Inside a motor's encoder a glass disc turns between a light source and a detector. The space round it must be closed to dust, and the light source held. Datum: the encoder housing's face, and the axis.

- Housing: 52 mm across. The main board, 53 mm across, lies 10.5 mm above it, as the plug between the boards demands.
- Four M2.5 screws run from the board to the housing, at 45 degrees on a 46 mm circle.
- Code disc: 36 mm across, from 2.55 to 3.55 mm above datum.
- Light source: 6.5 mm body, 5 long, with a flange 7.2 x 1. It shines down, parallel to the axis, at y = -15.5, with its flange seated 8.5 mm up.
- Plug: 10.2 x 2.1 mm, centred at y = -21.9.
- Up to 100 °C. 20,000 a year.

Wall, spacer and lamp holder can be one moulding. Glass-filled PBT keeps its shape at 100 °C, which matters for a spacer under four screws.

The ring is 10.5 mm high and 51.2 mm across, or 52 over its bosses, inside both neighbours' edges. Its wall is 1.6 mm at the board and a little thinner at the foot, from 1 degree of draft on each side. Four bosses take most of the screws' clamping.

A bridge 5 mm wide and 2 mm thick spans the ring at the board's side, clear of the disc. In its middle stands a holder 10 mm across and 5 mm deep. It ends almost 2 mm above the disc and just misses the plug.

The source sits in a 6.6 mm hole. Its flange rests on a step 2 mm below the board, which sets its height and squares its beam.

CAD program (CadQuery, mm):

```python
"""Dust ring. Closes the room between housing and main board; its bridge holds the emitter over the disc's track."""

from math import cos, hypot, radians, sin, tan
import cadquery as cq

MOULD_R = 0.4
CLEAR = {2: 2.2, 2.5: 2.9, 3: 3.4, 4: 4.5}
BOND = 0.05
TRACK = 15.5
DUST_RING_BORE, DUST_RING_WALL, DUST_RING, DUST_BOSS_D, DUST_CIRCLE, DUST_DRAFT = 48, 1.6, 10.5, 6, 46, 1
BRIDGE, BRIDGE_T, HOLDER_D, HOLDER, EMITTER_SINK = 5, 2, 10, 5, 2
EMITTER_D = 6.5
EMITTER_FLANGE = (7.2, 1)


def polar(radius, angle):
    return radius * cos(radians(angle)), radius * sin(radians(angle))


def lean(depth, angle):
    return depth * tan(radians(angle))


def round_about(diameter, angles):
    return [polar(diameter / 2, a) for a in angles]


DUST_SPOTS = round_about(DUST_CIRCLE, range(45, 360, 90))


def narrowed(size, depth):
    """The width left at the given depth below the top, where it is the full size."""
    return size - 2 * lean(depth, DUST_DRAFT)


def hollow(edge):
    """Whether the edge is an upright inside corner, of a boss and the ring or along the bridge."""
    at = edge.Center()
    if abs(at.z - DUST_RING / 2) < 0.1:
        return hypot(at.x, at.y) > DUST_RING_BORE / 2 and abs(at.y) > 1
    return abs(at.z - (DUST_RING - BRIDGE_T / 2)) < 0.1 and abs(at.x) < DUST_SPOTS[0][0] - 1


bore = (
    cq.Workplane("XY")
    .circle(DUST_RING_BORE / 2 + lean(DUST_RING, DUST_DRAFT))
    .extrude(DUST_RING, taper=DUST_DRAFT)
)
bridge = (
    cq.Workplane("XY", origin=(0, -TRACK, DUST_RING - BRIDGE_T))
    .slot2D(narrowed(2 * DUST_SPOTS[0][0] + BRIDGE, BRIDGE_T), narrowed(BRIDGE, BRIDGE_T))
    .extrude(BRIDGE_T, taper=-DUST_DRAFT)
)
holder = (
    cq.Workplane("XY", origin=(0, -TRACK, DUST_RING - HOLDER))
    .circle(narrowed(HOLDER_D, HOLDER) / 2)
    .extrude(HOLDER, taper=-DUST_DRAFT)
)
bosses = (
    cq.Workplane("XY")
    .pushPoints(DUST_SPOTS)
    .circle(narrowed(DUST_BOSS_D, DUST_RING) / 2)
    .extrude(DUST_RING, taper=-DUST_DRAFT)
)
screw_holes = (
    cq.Workplane("XY")
    .pushPoints(DUST_SPOTS)
    .circle((CLEAR[2.5] + 0.2) / 2)
    .extrude(DUST_RING, taper=DUST_DRAFT)
)

ring = (
    cq.Workplane("XY")
    .circle(narrowed(DUST_RING_BORE + 2 * DUST_RING_WALL, DUST_RING) / 2)
    .extrude(DUST_RING, taper=-DUST_DRAFT)
    .cut(bore)
    .union(bridge)
    .union(holder)
    .union(bosses)
)
ring = ring.edges().filter(hollow).fillet(MOULD_R)

result = (
    ring.cut(screw_holes)
    .copyWorkplane(cq.Workplane("XY", origin=(0, -TRACK, DUST_RING)))
    .pushPoints([(0, 0)])
    .cboreHole(EMITTER_D + 2 * BOND, EMITTER_FLANGE[0] + 4 * BOND, EMITTER_SINK)
)
```
